We need the driving pulley for the base joint of a small robot.

- Belt: HTD, 3 mm pitch, 9 mm wide. Its middle runs 16 mm from the motor's face.
- Driven pulley: 56 teeth, needed at 3,750 rpm. It guides the belt's edge nearer the motor, and this pulley must guide the other.
- Motor: 6,500 rpm at most. Its shaft is 14 mm thick and ends 23 mm from the face, with a 5 mm wide key between 5 and 19 mm and a flat at right angles to it.
- A plate 3 mm thick covers the motor's face.
- Torque peaks at 1.3 N·m and reverses in every cycle.
- The pulley must come off with hand tools.
- 1,000 a year.

The tooth count comes from the speeds. With 35 teeth the motor runs at 3,750 × 56 / 35 = 6,000 rpm, 8% under its limit. With 32 it would need 6,560 rpm, which is too fast.

I turn the pulley from 6061-T6 aluminium and cut the teeth afterwards. Aluminium keeps the inertia low on a shaft that reverses all day. The toothed track is 10 mm long for the 9 mm belt. One flange, 1 mm thick and 1.5 mm proud of the teeth, stands at the free end and guides the outer edge. In one piece with the pulley it couldn't be made: the tooth gaps run square up to it, which would leave the cutter no room to run out. So the flange is a separate steel ring, 35.7 mm across, pressed on a step 29 mm across and 1 mm long at the free end and staked there once the teeth are cut. The belt pushes the ring outward, off its step, so the ring's bore has a 0.3 mm chamfer that the staked aluminium fills. Both edges have it, and the ring fits either way round. The ring is a piece of its own, with its rim chamfered like its bore, and the program draws the pulley without it. The step lies below the tooth gaps, whose floor is 30.2 mm across, so the cutter passes over it.

The hub, 27 mm across and 6.5 mm long, points at the motor. With the belt at 16 mm it ends 4.5 mm from the motor's face, 1.5 mm clear of the plate.

A keyway takes the torque, since screws alone could work loose under reversal. The key's side force is only 1.3 / 0.007 = 186 N. Two M4 set screws, one on the key and one on the flat, hold the pulley along the shaft.

The part in FreeCAD (millimetres):

```python
"""Large motor pulley, without its flange ring. z = 0 is the flange's outer face, 22 mm from the motor's face; z runs toward the motor."""

import math
import FreeCAD as App
import Part
from FreeCAD import Vector

BELT_PITCH = 3
CORD_LINE = 0.38
GAP_ROOT, GAP_TIP, GAP_DEEP, GAP_FLANK = 1.02, 0.3, 1.25, 12  # tooth gap of an HTD 3M pulley: radii, depth, flare of each flank
teeth, bore, belt, screw, hub = 35, 14, 9, 4, 27
HUB_LONG = 6.5
PULLEY_FLANGE = 1
FLANGE_STEP = 29  # diameter of the step that carries the large motor pulley's flange ring, below the tooth gaps
BELT_ROOM = 1
KEY_WIDE, KEY_IN_HUB = 5, 2.3  # DIN 6885 A, by the shaft

AXIS = Vector(0, 0, 1)


def polar(r, angle):
    return Vector(r * math.cos(math.radians(angle)), r * math.sin(math.radians(angle)), 0)


def chamfered(corners):
    """The points of a turned section from its corners (diameter, z) or (diameter, z, chamfer)."""
    points = []
    for a, b, c in zip(corners[-1:] + corners, corners, corners[1:] + corners[:1]):
        here = Vector(b[0] / 2, 0, b[1])
        if len(b) > 2:
            points += [here + (Vector(n[0] / 2, 0, n[1]) - here).normalize() * b[2] for n in (a, c)]
        else:
            points.append(here)
    return points


def turned(corners):
    """Revolves a section about z."""
    points = chamfered(corners)
    section = Part.Face(Part.makePolygon(points + points[:1]))
    return section.revolve(Vector(0, 0, 0), AXIS, 360)


def tooth_gap(r):
    """Start, middle and end of the tip, root and tip arcs of a gap on x; straight flanks join them."""
    root, along, across = Vector(r - GAP_DEEP + GAP_ROOT, 0, 0), polar(1, GAP_FLANK), polar(1, GAP_FLANK + 90)
    foot = root + across * (GAP_ROOT + GAP_TIP)
    tip = foot + along * (math.sqrt((r + 0.01 - GAP_TIP) ** 2 - foot.dot(across) ** 2) - foot.dot(along))
    outward, inward = Vector(tip).normalize(), across * -1
    corner = [tip + out.normalize() * GAP_TIP for out in (outward, outward + inward, inward)]
    flank = root + across * GAP_ROOT

    def other(p):
        return Vector(p.x, -p.y, 0)

    return corner, [flank, Vector(r - GAP_DEEP, 0, 0), other(flank)], [other(p) for p in corner[::-1]]


# from the flanged end: where the teeth start and end, the set screws, the other end
start = PULLEY_FLANGE
end = start + belt + BELT_ROOM
screws = end + HUB_LONG / 2
long = end + HUB_LONG

pulley_d = teeth * BELT_PITCH / math.pi - 2 * CORD_LINE
d = round(pulley_d, 2)

wheel = turned([
    (FLANGE_STEP, 0), (FLANGE_STEP, start),
    (d, start), (d, end, 0.3),
    (hub, end), (hub, long, 0.2),
    (bore, long, 0.3), (bore, 0, 0.3),
])
# the seam lies in a tooth gap and in the keyway
wheel = wheel.rotated(Vector(0, 0, 0), AXIS, 180 / teeth)

keyway = Part.makeBox(bore / 2 + KEY_IN_HUB, KEY_WIDE, long, Vector(0, -KEY_WIDE / 2, 0))
wheel = wheel.cut(keyway)

# tooth gaps, run out past both ends of the teeth
upper, root, lower = tooth_gap(pulley_d / 2)
gap = Part.Face(Part.Wire([
    Part.Arc(*upper).toShape(),
    Part.LineSegment(upper[2], root[0]).toShape(),
    Part.Arc(*root).toShape(),
    Part.LineSegment(root[2], lower[0]).toShape(),
    Part.Arc(*lower).toShape(),
    *Part.makePolygon([lower[2], lower[2] * 1.1, upper[0] * 1.1, upper[0]]).Edges,
]))
gap = gap.extrude(Vector(0, 0, end + 1))
wheel = wheel.cut([gap.rotated(Vector(0, 0, 0), AXIS, 360 * (k + 0.5) / teeth) for k in range(teeth)])

# set screws
for way in (Vector(1, 0, 0), Vector(0, 1, 0)):
    place = way * (hub / 2 + 0.2) + Vector(0, 0, screws)
    wheel = wheel.cut(Part.makeCylinder(screw / 2, hub / 2 - bore / 2 + 2, place, way * -1))

# the steel flange ring is pressed on the step once the teeth are cut, and the step's edge is staked into the chamfer of its bore
result = wheel
Part.show(result)
```
